A bait boat shows its battery charge by five LEDs under its round lid. This part closes the opening above them and lets the angler read them in daylight.

- The lid's top face is the datum. The lid is 2.4 mm thick, with an opening of 14.2 x 33.2 mm and 1.1 mm corners.
- The LEDs stand in a row along the opening's length, 5.5 mm apart, on a board whose face is 5.6 mm below the datum.
- Nothing may stand above the lid, where hands and bags rub.
- Rain and spray must stay out, and a thumb's push must not drive the part inward or out of place.
- The light should spread, so that single LEDs do not dazzle.
- 20,000 a year.

The part must pass light, survive knocks and seal against rain, so I mould it in white polycarbonate, which is tough and scatters the light.

The body is 14 x 33 mm, which leaves 0.1 mm all round in the opening, and it ends flush with the lid. A flange of 19 x 38 mm lies under the lid and gives a glue land about 2.4 mm wide. A push from above loads that glue, and 1.2 mm of flange is stiff enough over so short an overhang.

A solid block would be 3.6 mm thick; it would sink in the mould and dim the light. I hollow it from below, which leaves 1.6 mm in front and about 1.6 mm at the sides. The hollow also gives the LEDs room, as the flange's underside is only 2 mm above their board. The gate sits on the end of the flange, where the lid hides its mark.

The part in FreeCAD (millimetres):

```python
"""Window."""

import math
import FreeCAD as App
import Part
from FreeCAD import Vector

WALL = 2.4
WINDOW_L, WINDOW_W = 14, 33


def tan(degrees):
    return math.tan(math.radians(degrees))


def rounded(length, width, r, z):
    """The outline of a rectangle with round corners, centred at height z."""
    x, y = length / 2 - r, width / 2 - r
    corners = [(x, y, 0), (-x, y, 90), (-x, -y, 180), (x, -y, 270)]
    arcs = [Part.makeCircle(r, Vector(u, v, z), Vector(0, 0, 1), a, a + 90) for u, v, a in corners]
    edges = []
    for i, arc in enumerate(arcs):
        following = arcs[(i + 1) % 4]
        edges += [arc, Part.makeLine(arc.Vertexes[-1].Point, following.Vertexes[0].Point)]
    return Part.Wire(edges)


def block(length, width, r, z0, z1, draft=1.0):
    """A block with round corners, of that size at z0, that narrows by its draft toward z1."""
    less = abs(z1 - z0) * tan(draft)
    return Part.makeLoft([
        rounded(length, width, r, z0),
        rounded(length - 2 * less, width - 2 * less, max(r - less, r / 3), z1),
    ], True, True)


flange = Part.Face(rounded(WINDOW_L + 5, WINDOW_W + 5, 2, -WALL)).extrude(Vector(0, 0, -1.2))
window = Part.Face(rounded(WINDOW_L, WINDOW_W, 1, 0)).extrude(Vector(0, 0, -WALL))
window = window.fuse(flange).removeSplitter()
window = window.cut(block(WINDOW_L - 3.2, WINDOW_W - 3.2, 1, -WALL - 1.2, -1.6, 2))

result = window
Part.show(result)
```
